One a year is needed of a carrier for three units beneath an underwater vehicle: a velocity log, an air bottle and a valve box. It also braces the frame.

Datum: the carrier's centre; x across, y towards the stern, in mm.
- Frame plates stand 228 apart, each with holes for M5 screws at y = ±57 and ±79.
- Velocity log, 0.95 kg, below: M5 threads at x = ±24, y = −82 and −34. Its cable gland, 12 across, points up at x = −20, y = −14.
- Air bottle, 0.48 kg, lies across below. Two band clamps at x = ±54 have M4 screws from underneath at y = −4 and 64.
- Valve box, 0.27 kg, below: M4 threads at x = ±28, y = 78.

The carrier works in pool water and is lifted out wet with the vehicle, so mass counts.

Three units of 1.7 kg together barely load a plate, so the layout follows the screws. Separate bars would need more joints to the frame. One flat piece holds the units in register and braces the frame at four places.

It is 10 mm 6061-T6, because M5 threads run into its edges and need 2.5 mm of metal on either side. It is laser-cut, then drilled and tapped in jigs.

Two arms, 40 mm wide at y = ±68, reach the frame plates. Between them the plate narrows to 128 mm, enough for the clamp screws at ±54.

A window of 86 x 72 mm, moved 14 mm aft, takes out 166 g. It also lets the log's gland through with 2 mm to spare, and leaves side strips 21 mm wide for the clamps.

Log and valve box have their own threads, so their holes are plain. The clamp holes are tapped M4.

CAD program (build123d, mm):

```python
"""Tool plate."""

from build123d import *

UP = (0, 0, 1)
SIDES = (1, -1)
PITCH = {3: 0.5, 4: 0.7, 5: 0.8, 6: 1.0}
CLEAR = {3: 3.4, 4: 4.5, 5: 5.5, 6: 6.6}
BELOW = (Align.CENTER, Align.CENTER, Align.MAX)


def grid(xs, ys, zs):
    return [(x, y, z) for x in xs for y in ys for z in zs]


def both(half, middle=0):
    return middle + half, middle - half


FRAME_X = 114
BAR_T = 10
BAR_W = 40
BAR_SCREWS = 11
BAR_THREAD = 12
TOOL_PLATE = 358
TOOL_ARMS = 68
LOG_Y = 300
LOG_SCREWS = 24
BOTTLE_Y = 388
SADDLE_X = 54
SADDLE_SCREWS = 34
VALVE_Y = 436
VALVE_SCREWS = 28


def at(point, way=UP, x=None):
    return Plane(origin=point, z_dir=way, x_dir=x).location


def drill(points, way, d, depth):
    """Holes into a face that looks along way."""
    with Locations(*[at(p, way) for p in points]):
        Cylinder(d / 2, depth, align=BELOW, mode=Mode.SUBTRACT)


def core_depth(m, depth):
    return round(depth + 1.5 * PITCH[m] + 0.1, 1)


def tap(points, way, m, depth):
    """Blind threads, with the tap drill running on beyond them."""
    drill(points, way, m, depth)
    drill(points, way, m - PITCH[m], core_depth(m, depth))


def lift(points, z):
    return [(p[0], p[1], z) for p in points]


def bar_ends(s, arms=(0,)):
    return grid([s * FRAME_X], [y for arm in arms for y in both(BAR_SCREWS, arm)], [BAR_T / 2])


def cross_member(plan, holes, arms=(0,)):
    """A plate between the frame's sides, tapped in its ends."""
    with BuildPart() as member:
        extrude(plan, BAR_T, dir=UP)
        for places, d in holes:
            drill(lift(places, BAR_T), UP, d, BAR_T)
        for s in SIDES:
            tap(bar_ends(s, arms), (s, 0, 0), 5, BAR_THREAD)
    return member.part


LOG_BOLTS = [(x, y - TOOL_PLATE) for x in both(LOG_SCREWS) for y in both(LOG_SCREWS, LOG_Y)]
SADDLE_BOLTS = [(x, y - TOOL_PLATE) for x in both(SADDLE_X) for y in both(SADDLE_SCREWS, BOTTLE_Y)]
VALVE_BOLTS = [(x, VALVE_Y - TOOL_PLATE) for x in both(VALVE_SCREWS)]

with BuildSketch() as plan:
    with GridLocations(0, 2 * TOOL_ARMS, 1, 2):
        Rectangle(2 * FRAME_X, BAR_W)
    Rectangle(2 * SADDLE_X + 20, 2 * TOOL_ARMS)
    with Locations((0, 14)):
        RectangleRounded(2 * SADDLE_X - 22, 72, 8, mode=Mode.SUBTRACT)

result = cross_member(plan.sketch, [(LOG_BOLTS, CLEAR[5]), (VALVE_BOLTS, CLEAR[4]), (SADDLE_BOLTS, 4)], both(TOOL_ARMS))
```
